- The edge strip of a slim hollow leg on a countertop cooking machine: it forms the leg's front, top and rear. Two flat side plates will be cut to fit inside it.
- Datum: y rearward from the front end of the leg's seat on its foot, z up from the worktop.
- The seat on the foot is level, at z = 26.5, from y = 0 to 230.
- Inside the leg sits a bearing boss, 50 mm across and 25 long, with its axis at y = 260, z = 345. Its ends are flush with the leg's faces.
- A bracket 22 wide stands on the leg's top from y = 156 to 211 and needs a level face.
- Height limit: z = 420.
- The bearing brings down about 130 N.
- Sprayed with water and wiped by hand; quantity 500 a year.

The bearing lies 30 mm behind the end of the seat, so an upright leg on that seat would miss it. I lean the leg back 21°, as a parallelogram 230 mm long. At the bearing's height it then runs from y = 122 to 352, with room round the 50 mm boss. The level top at z = 380.5 clears the boss and carries the bracket.

One strip of 1.5 mm 304 stainless, 25 mm wide like the boss, goes round front, top and rear. The two top corners are bent to an 18 mm outside radius, which wipes clean and has no corner to catch a sleeve.

The strip's ends are cut square, so the blank stays a plain rectangle. The front end starts 0.5 mm higher on its outside, so that its inner corner just meets the foot. The outside rim is broken by 0.3 mm.

CAD program (build123d, mm):

```python
"""Leg wrap."""

import math
from build123d import *

def polar(r, angle):
    return r * math.cos(math.radians(angle)), r * math.sin(math.radians(angle))


def slope(angle):
    return math.tan(math.radians(angle))


SHEET = 1.5
EDGE_BREAK = 0.3  # on the cut edges that a wiping hand meets
LEG_W = 25
PAD_H = 25
FOOT_Z = PAD_H + SHEET
ROUND_R = 18
LEG_H, LEG_LEAN, LEG_L = 354, 21, 230
LEG = [(0, FOOT_Z), (LEG_H * slope(LEG_LEAN), FOOT_Z + LEG_H), (LEG_L + LEG_H * slope(LEG_LEAN), FOOT_Z + LEG_H), (LEG_L, FOOT_Z)]


def bent(points, thickness=SHEET, radius=None):
    """Section of a bent sheet whose outside runs clockwise through the points."""
    with BuildSketch() as section:
        with BuildLine():
            FilletPolyline(*points, radius=radius or 2 * thickness)
            offset(amount=thickness, side=Side.RIGHT)
        make_face()
    return section.sketch


def leg_wrap_blank():
    lift = polar(SHEET * slope(LEG_LEAN), 90 - LEG_LEAN)
    with BuildPart() as wrap:
        with BuildSketch(Plane.YZ):
            add(bent([(lift[0], FOOT_Z + lift[1]), *LEG[1:]], radius=ROUND_R))
        extrude(amount=LEG_W / 2, both=True)
    return wrap.part


sheet = leg_wrap_blank()

outside = [sheet.faces().sort_by(Axis.Z)[-1]]
for face in outside:
    for edge in face.edges():
        flush = [other for other in sheet.faces() if edge in other.edges() and other.normal_at(edge @ 0.5).get_angle(face.normal_at(edge @ 0.5)) < 1]
        outside += [other for other in flush if other not in outside]
rim = [edge for face in outside for edge in face.outer_wire().edges()]
with BuildPart() as piece:
    add(sheet)
    chamfer([edge for edge in piece.edges() if sum(edge.center() == other.center() for other in rim) == 1], EDGE_BREAK)

result = piece.part
```
